Design the tray that closes the electronics well of our litter robot from below. We want to see boards and wiring through it.

Datum: well centre, top face; y rear.

- Hung by M4 screws at radius 134.5, bearings 66°, 156°, 246°, 336°, under a ring 252 mm across.
- On top, M2.5 standoffs: 132 × 42 about (0, 49); 49 × 58 about (44.5, 49); (−100.5, 14), (−75.5, 14), (−32, 7), (−12, 7).
- Also on top, removable: battery 135 × 90 at (0, −51.5), power bank 22 × 92 at (88, −4).
- Beneath, M2.5 ears: (−98, 59), (−58, 59), (±21, 107), (±21, 87), (±51, 87).
- Leads rise at (0, 87), (±36, 87) and, thicker, (−74, 84).

Screw heads below come within 5.6 mm of the top face. The load is 1.5 kg, or 45 N over kerbs. Two a year, dry use.

Seeing the wiring from below calls for a clear sheet, and everything mounts on one plane, so a flat laser-cut plate is enough. I use 5 mm acrylic, which at rest leaves 0.6 mm to the screw heads beneath; whether it touches them over a kerb is to be tested. Cast sheet sold as 5 mm may be up to 5.9 mm thick, which would foul the heads by 0.3 mm, so measure it first and cut none over 5.2 mm.

The plate is a 252 mm disc, as wide as the ring above it. Four ears of 11 mm radius reach the M4 screws, with 5 mm fillets where they join, since acrylic cracks from sharp corners. Over a kerb each ear takes about 13.5 N, with the plate's own 0.3 kg, on an 8.5 mm lever, around 1.25 MPa. Tightening is the greater danger, so the screws are only nipped up.

Twenty 3 mm holes take the standoffs and ears, and are drilled after cutting. Two pairs of slots let 20 mm straps hold battery and power bank, so both come out without tools. Three 18 × 8 mm slots pass the motor and brake leads, and a 14 mm hole the power leads.

The model, in CadQuery:

```python
"""Base plate. The origin is the well's centre on the underside; the top face, the brief's datum, lies at z = 5."""

import math
import cadquery as cq

PLATE_SCREW_R, PLATE_SCREW_ANGLES = 134.5, (66, 156, 246, 336)
CLEAR = {2.5: 2.9, 3: 3.4, 4: 4.5, 6: 6.6, 8: 9, 10: 11, 12: 12.2, 16: 16.2}  # clearance holes by screw size
PLATE_R, PLATE_T, PLATE_HOLE, PLATE_EAR_R = 126, 5, 3, 11
BATTERY, BATTERY_AT = (135, 90, 60), (0, -51.5)
BANK, BANK_AT = (22, 92, 60), (88, -4)
STRAP_W = 20
STRAP_SLOT = 5
BATTERY_STRAP_X = -30
DRIVE_AT = (0, 49)
DRIVE_HOLES = (132, 42)
PHASE_TERMINAL_X = 36
COMPUTER_HOLES = (58, 49)
COMPUTER_AT = (44.5, DRIVE_AT[1])
FILTER_X = (-32, -12)
FILTER_ROWS = (11, -1)
FILTER_SCREW_Y = -10
ENCODER_ROW_Y = -21
XT60_AT = (-88, 14)
XT60_EARS = 25
MR60_EARS = 30
FUSE_AT = (-78, 59)
FUSE_EARS = 40
RELAY_AT = (0, 107)
RELAY_EARS = 42
LEAD_SLOT_Y, LEAD_SLOT = 87, (18, 8)
POWER_HOLE_AT, POWER_HOLE_D = (-74, 84), 14


def polar(radius, degrees):
    return radius * math.cos(math.radians(degrees)), radius * math.sin(math.radians(degrees))


def plate_screws():
    return [polar(PLATE_SCREW_R, a) for a in PLATE_SCREW_ANGLES]


def pattern(centre, pitch):
    return [(centre[0] + i * pitch[0] / 2, centre[1] + j * pitch[1] / 2) for i, j in ((-1, -1), (1, -1), (1, 1), (-1, 1))]


def ears(centre, pitch):
    return [(centre[0] + i * pitch / 2, centre[1]) for i in (-1, 1)]


def filter_posts():
    return [(DRIVE_AT[0] + x, DRIVE_AT[1] + ENCODER_ROW_Y - FILTER_ROWS[0] + FILTER_SCREW_Y) for x in FILTER_X]


def posts():
    """Where the standoffs of controller, computer, power socket and filter boards stand."""
    return pattern(DRIVE_AT, DRIVE_HOLES) + pattern(COMPUTER_AT, COMPUTER_HOLES[::-1]) + ears(XT60_AT, XT60_EARS) + filter_posts()


def plate_ears():
    """The screws of fuse holder, relay and motor sockets, which hang under the base plate."""
    return ears(FUSE_AT, FUSE_EARS) + ears(RELAY_AT, RELAY_EARS) + [at for side in (-1, 1) for at in ears((side * PHASE_TERMINAL_X, LEAD_SLOT_Y), MR60_EARS)]


def plate_holes():
    """Centre and diameter of each round hole in the base plate."""
    return [(at, PLATE_HOLE) for at in posts() + plate_ears()] + [(at, CLEAR[4]) for at in plate_screws()] + [(POWER_HOLE_AT, POWER_HOLE_D)]


def plate_slots():
    """Centre, length, width and bearing of each slot in the base plate."""
    width, length = STRAP_SLOT, STRAP_W + STRAP_SLOT + 1
    slots = [((k * PHASE_TERMINAL_X, LEAD_SLOT_Y), *LEAD_SLOT, 0) for k in (-1, 0, 1)]
    slots += [((BATTERY_STRAP_X, BATTERY_AT[1] + side * (BATTERY[1] + width) / 2), length, width, 0) for side in (-1, 1)]
    return slots + [((BANK_AT[0] + side * (BANK[0] + width) / 2, BANK_AT[1]), length, width, 90) for side in (-1, 1)]


def plate_outline():
    """A disc as wide as the ring above it, with an ear for each screw."""
    return (
        cq.Workplane("XY")
        .circle(PLATE_R)
        .extrude(PLATE_T)
        .polarArray(PLATE_SCREW_R - PLATE_EAR_R, PLATE_SCREW_ANGLES[0], 360, len(PLATE_SCREW_ANGLES))
        .slot2D(4 * PLATE_EAR_R, 2 * PLATE_EAR_R)
        .extrude(PLATE_T)
        .edges("|Z")
        .filter(lambda e: abs(math.hypot(e.Center().x, e.Center().y) - PLATE_R) < 0.01 and abs(e.Center().y) > 1)
        .fillet(PLATE_T)
    )


plate = plate_outline()
for at, diameter in plate_holes():
    plate = plate.pushPoints([at]).circle(diameter / 2).cutBlind(PLATE_T)
for at, length, width, bearing in plate_slots():
    plate = plate.pushPoints([at]).slot2D(length, width, bearing).cutBlind(PLATE_T)

result = plate
```
